Wanted: the compound gear of the third shaft in a small robot's wheel drive, 100,000 a year.

- It turns on a fixed 2 mm steel pin, in silicone grease, between two plastic faces 10 mm apart. Heights are from the lower face.
- Driven by an acetal pinion of module 0.7, 12 teeth, profile shift +0.3, 17.5 mm away, at 0.2 to 5.6 mm.
- Drives an acetal gear of module 0.8, 32 teeth, shift −0.3, 18 mm away, at 5.6 to 9.4 mm.
- Ratios: 38:12 in, 32:13 out.
- Room: the driven gear's hub has a radius of 3.9 mm; the driving pinion's own wheel, 10.9 mm in radius, lies beside the output teeth; the case's side walls are 14.0 mm from the pin's axis at the height of the input wheel.
- Torque 0.06 N m rated, 0.16 N m peak, at about 210 rpm.

Both neighbours are acetal, so I choose PA6: unlike plastics wear each other less. Wheel and pinion are moulded in one, which spares a joint that would have to carry the torque.

The input wheel has 38 teeth of module 0.7 and is 3.8 mm wide. Unshifted, its tips would pass the next gear's hub by only 18 − 14.0 − 3.9 = 0.1 mm. A shift of −0.3 makes that 0.3 mm, and suits the +0.3 of the pinion that drives it. The case's walls are nearer still: unshifted tips would rub on them, and these, at 13.8 mm, clear them by 0.2 mm.

The output pinion has 13 teeth of module 0.8, shifted +0.3 against undercut, and is 5.4 mm long, so it covers the mating face with some to spare. At peak it carries 0.16 / 0.0052 = 31 N, about 39 MPa at the root with a form factor of 0.26.

A pocket 1.8 mm deep thins the wheel to a 2 mm web, so it shrinks evenly. The gear is 9.6 mm long, with 0.2 mm free at each end, and its bore is 2.15 mm.

The model, in CadQuery:

```python
"""Third gear. Its lower end is at z = 0, 0.2 mm above the lower face from which the brief gives heights."""

from math import acos, cos, degrees, pi, radians, sin, tan
import cadquery as cq


def polar(r, angle):
    return r * cos(radians(angle)), r * sin(radians(angle))


STAGES = [(0.5, 12, 32), (0.6, 12, 35), (0.7, 12, 38), (0.8, 13, 32)]  # module, pinion, wheel
SHIFT, BACKLASH = 0.3, 0.14
GEAR_L = 9.6
GEAR_W = 3.8
PIN_D = 2
PIN_PLAY = 0.15


def turned(profile):
    """Revolves a profile (r, z) about the upright axis."""
    return cq.Workplane("XZ").polyline(profile).close().revolve(360, (0, 0, 0), (0, 1, 0))


def bore(d, z0, z1, lead_in=0.3):
    """A hole from z0 up to z1, with a lead-in at z0."""
    return turned([(0, z0), (d / 2 + lead_in, z0), (d / 2, z0 + lead_in), (d / 2, z1), (0, z1)])


def teeth(module, count, shift, z0, z1, phase=0):
    """An involute spur gear of 20 degrees pressure angle, with a tooth at the angle phase."""
    pitch = module * count / 2
    base, tip, root = pitch * cos(radians(20)), pitch + module * (1 + shift), pitch - module * (1.25 - shift)
    involute = lambda r: tan(acos(base / r)) - acos(base / r)
    thick = module * (pi / 2 + 2 * shift * tan(radians(20)) - BACKLASH / 2)
    half = lambda r: degrees(thick / 2 / pitch + involute(pitch) - involute(max(r, base)))
    middle = (base + tip) / 2

    outline = cq.Workplane("XY", origin=(0, 0, z0)).moveTo(*polar(root, phase - half(root)))
    for k in range(count):
        at = phase + k * 360 / count
        if k > 0:
            outline = outline.lineTo(*polar(root, at - half(root)))
        outline = (
            outline.lineTo(*polar(base, at - half(base)))
            .threePointArc(polar(middle, at - half(middle)), polar(tip, at - half(tip)))
            .lineTo(*polar(tip, at + half(tip)))
            .threePointArc(polar(middle, at + half(middle)), polar(base, at + half(base)))
            .lineTo(*polar(root, at + half(root)))
        )
    return outline.close().extrude(z1 - z0)


def ring_pocket(inner, outer, z0, z1):
    return turned([(inner, z0), (outer, z0), (outer - 0.1, z1), (inner + 0.1, z1)])


def compound_gear(stage):
    wheel_module, _, wheel_count = STAGES[stage]
    module, count, _ = STAGES[stage + 1]
    # the radius out to which the wheel may be thinned to a web
    rim = wheel_module * (wheel_count / 2 - 1.25 - SHIFT) - 1.8
    return (
        # the large wheel, with a gap toward -x
        teeth(wheel_module, wheel_count, -SHIFT, 0.4, 0.4 + GEAR_W, 180 + 180 / wheel_count)
        .union(teeth(module, count, SHIFT, 0.4 + GEAR_W, GEAR_L))
        .union(cq.Workplane("XY").circle(4.8 / 2).extrude(0.4))
        .cut(ring_pocket(2.5, rim, 0.4, 2.2))
        .cut(bore(PIN_D + PIN_PLAY, 0, GEAR_L))
    )


result = compound_gear(2)
```
